- One piece seals a port barrel and a torch LED where they pass through the nose of a two-part case, split at the port's axis.
- Datum, mm: port axis; z 0 at the wall's inner face, forwards.
- Wall: 3.4 thick. Its window is 10.1 round on the axis, joined to a slot 5.3 wide that ends 11.2 from the axis, its corners rounded to 1.85.
- Barrel: 8 across.
- LED: 3 across, 9.1 from the axis, from z 0.3 to its tip at z 5.5. It needs holding and shading from the side.
- A screw cap, 13.3 across, closes to z 3.6 and must bear on the seal.
- A case guard stands 11.6 from the axis, outside the wall.
- Splashes and dust, 0 to 40 °C; must not pull out forwards. 30,000 needed a year.

The piece has to yield against four neighbours, so it is silicone, compression moulded with pins for the two holes.

The body is 0.15 mm larger than the window all round, and the two case halves squeeze it as they close. Both holes are 0.15 mm under size, 7.85 mm for the barrel and 2.85 mm for the LED. A flange 1.2 mm thick and 0.7 mm wider than the body lies behind the wall and stops it pulling out.

The front face ends at z 3.8, so the closing cap presses it back 0.2 mm.

The LED's hood measures 5.6 mm across and 4.5 mm outwards from the port, and starts 6.85 mm from the axis, 0.2 mm clear of the cap. On the port's side it is level with the LED's tip; on the far side it rises 0.9 mm higher.

The model, in OpenSCAD:

```openscad
// Nose seal. Seals port and torch in the nose wall; its hood shades the torch.
//
// Here z 0 is the back of the flange, 1.2 behind the wall's inner face.

$fn = 96;

SIDE_WALL = 3.4;
SQUEEZE = 0.15;
THREAD_D = 8;
TORCH_Y = -9.1;
HOOD = [5.6, 4.5];
HOOD_H = [1.7, 2.6];
HOOD_R = 2;       // corner radius
HOOD_TOP_R = 12;  // curve of the hood's top
LED_D = 3;
SEAL_D = 10.4;
SEAL_FLANGE = 1.2;
SEAL_L = SEAL_FLANGE + SIDE_WALL + 0.4;
eps = 0.01;

// Rounded rectangle around the torch, drawn up from the hood's outer edge.
module torch_outline(length, grow = 0) {
    translate([0, TORCH_Y - HOOD.y / 2])
        offset(r = HOOD_R + grow)
            translate([HOOD_R - HOOD.x / 2, HOOD_R])
                square([HOOD.x - 2 * HOOD_R, length - 2 * HOOD_R]);
}

// Port ring and torch seat; its x runs square to the case's split.
module seal_outline(grow = 0) {
    torch_outline(HOOD.y + 4, grow);
    circle(d = SEAL_D + 2 * grow);
}

module hood() {
    translate([0, 0, SEAL_L])
        linear_extrude(HOOD_H[1] + 1)
            torch_outline(HOOD.y);
}

// Space above the hood's sloping, arched top.
module hood_top() {
    inner = [TORCH_Y + HOOD.y / 2 + 0.2, SEAL_L + HOOD_H[0]];
    outer = [TORCH_Y - HOOD.y / 2 - 0.2, SEAL_L + HOOD_H[1]];
    chord = inner - outer;
    half = norm(chord) / 2;
    centre = (inner + outer) / 2
        - [-chord.y, chord.x] / norm(chord) * sqrt(pow(HOOD_TOP_R, 2) - pow(half, 2));
    start = atan2(outer.y - centre.y, outer.x - centre.x);
    end = atan2(inner.y - centre.y, inner.x - centre.x);
    steps = 24;

    rotate([90, 0, 90])
        linear_extrude(2 * HOOD.x, center = true)
            polygon(concat(
                [for (i = [0:steps])
                    let (a = start + (end - start) * i / steps)
                    centre + HOOD_TOP_R * [cos(a), sin(a)]],
                [[inner.x, 10], [outer.x, 10]]
            ));
}

module seal() {
    difference() {
        union() {
            linear_extrude(SEAL_FLANGE) seal_outline(0.7);
            linear_extrude(SEAL_L) seal_outline();
            hood();
        }
        hood_top();
        translate([0, 0, -eps])
            cylinder(d = THREAD_D - SQUEEZE, h = SEAL_L + 2 * eps);
        translate([0, TORCH_Y, -eps])
            cylinder(d = LED_D - SQUEEZE, h = SEAL_L + HOOD_H[1] + 1);
    }
}

seal();
```
